The tether of an underwater vehicle pulls on this piece, which ties the rear ends of two frame rails together. Datum: the middle between the rails' screws; x runs aft.
- Rails: flat tops in one plane, from y = 68 to 104 mm on each side, with M5 threads at x = ±9, y = ±79.
- Pull: 785 N, 21 to 75 degrees above level, on a D-shackle with a 6 mm upright pin, 12 mm eyes and a 12 mm gap. The rope bears about 20 mm behind the pin.
- Fairing: its rear face is at x = 39, with a slot 26 mm wide. The shackle must swing clear behind it.
- Connector post: stands on top, foot 30 x 50 mm, with M5 threads in its underside at y = ±18.
- A cable with a 10 mm boot comes down through the plane at x = −4, leaning 15 degrees. It is laid in from the front.
- Two disc anodes, 32 mm across with an M5 screw, hang below between the rails.
- Sea water; 20 a year.

Everything here lies in one plane, so a flat plate does it: 8 mm 6061-T6, laser-cut, drilled in a jig, then anodised. The two threads for the anodes are tapped only after that: the anodic film insulates, and an anode protects the bar only through bare metal.

The bar is 36 x 176 mm. A tongue 24 mm wide runs aft through the fairing's slot to a 6.5 mm hole at x = 49, which leaves 4 mm between the shackle's eyes and the fairing. The steep pull bends the tongue most where it meets its 8 mm root fillets: 785 N x 40 mm / (24 x 8² / 6) = 123 MPa, about half of yield. The fillets widen the section just where the moment goes on growing.

A notch 14 mm wide, open to the front, lets the cable be laid in with its plug already on. The anodes screw into M5 threads at y = ±48, which keeps their rims 4 mm off the rails. Holes for rail and post screws are 5.5 mm.

CAD program (CadQuery, mm):

```python
"""Tail bar. It takes the tether's pull by a tongue, and leads the pigtail down through a notch.

The brief's datum lies at x = 241 here; z = 0 is the bar's underside, on the rails."""

import cadquery as cq

SIDES = (1, -1)
CLEAR = {2: 2.4, 2.5: 2.9, 3: 3.4, 4: 4.5, 5: 5.5}  # clearance holes
RAIL_T = 8
BAR_ANODE_Y = 48
TAIL_BAR_X, TAIL_BAR_SIZE, TAIL_BAR_SCREWS, TAIL_BAR_NOTCH = 241, (36, 176), (18, 158), (-4, 14)
TOW_X, TOW_W, TOW_HOLE, TOW_FILLET = 290, 24, 6.5, 8
TETHER_POST_PITCH = 36


def corners(pitch_x, pitch_y, x=0, y=0):
    return [(x + i * pitch_x / 2, y + j * pitch_y / 2) for i in SIDES for j in SIDES]


BAR_SCREWS = corners(*TAIL_BAR_SCREWS, TAIL_BAR_X)
BAR_ANODES = [(TAIL_BAR_X, s * BAR_ANODE_Y) for s in SIDES]
POST_SCREWS = [(TAIL_BAR_X, s * TETHER_POST_PITCH / 2) for s in SIDES]


def inner_corners(x):
    return cq.selectors.BoxSelector((x - 0.1, -TOW_W, -1), (x + 0.1, TOW_W, RAIL_T + 1))


front = TAIL_BAR_X - TAIL_BAR_SIZE[0] / 2
rear = TAIL_BAR_X + TAIL_BAR_SIZE[0] / 2

tongue = (
    cq.Workplane("XY")
    .center((TAIL_BAR_X + TOW_X) / 2, 0)
    .slot2D(TOW_X - TAIL_BAR_X + TOW_W, TOW_W)
    .extrude(RAIL_T)
)
notch = (
    cq.Workplane("XY")
    .center(TAIL_BAR_X + TAIL_BAR_NOTCH[0] - 10, 0)
    .slot2D(20 + TAIL_BAR_NOTCH[1], TAIL_BAR_NOTCH[1])
    .extrude(RAIL_T)
)

bar = (
    cq.Workplane("XY")
    .center(TAIL_BAR_X, 0)
    .rect(*TAIL_BAR_SIZE)
    .extrude(RAIL_T)
    .edges("|Z")
    .fillet(4)
    .union(tongue)
    .edges("|Z")
    .edges(inner_corners(rear))
    .fillet(TOW_FILLET)
    .cut(notch)
    .edges("|Z")
    .edges(inner_corners(front))
    .fillet(3)
)

bar = (
    bar.faces(">Z")
    .workplane(origin=(0, 0, 0))
    .pushPoints(BAR_SCREWS + POST_SCREWS)
    .hole(CLEAR[5])
    .pushPoints(BAR_ANODES)
    .hole(5)  # M5
    .pushPoints([(TOW_X, 0)])
    .hole(TOW_HOLE)
)

result = bar
```
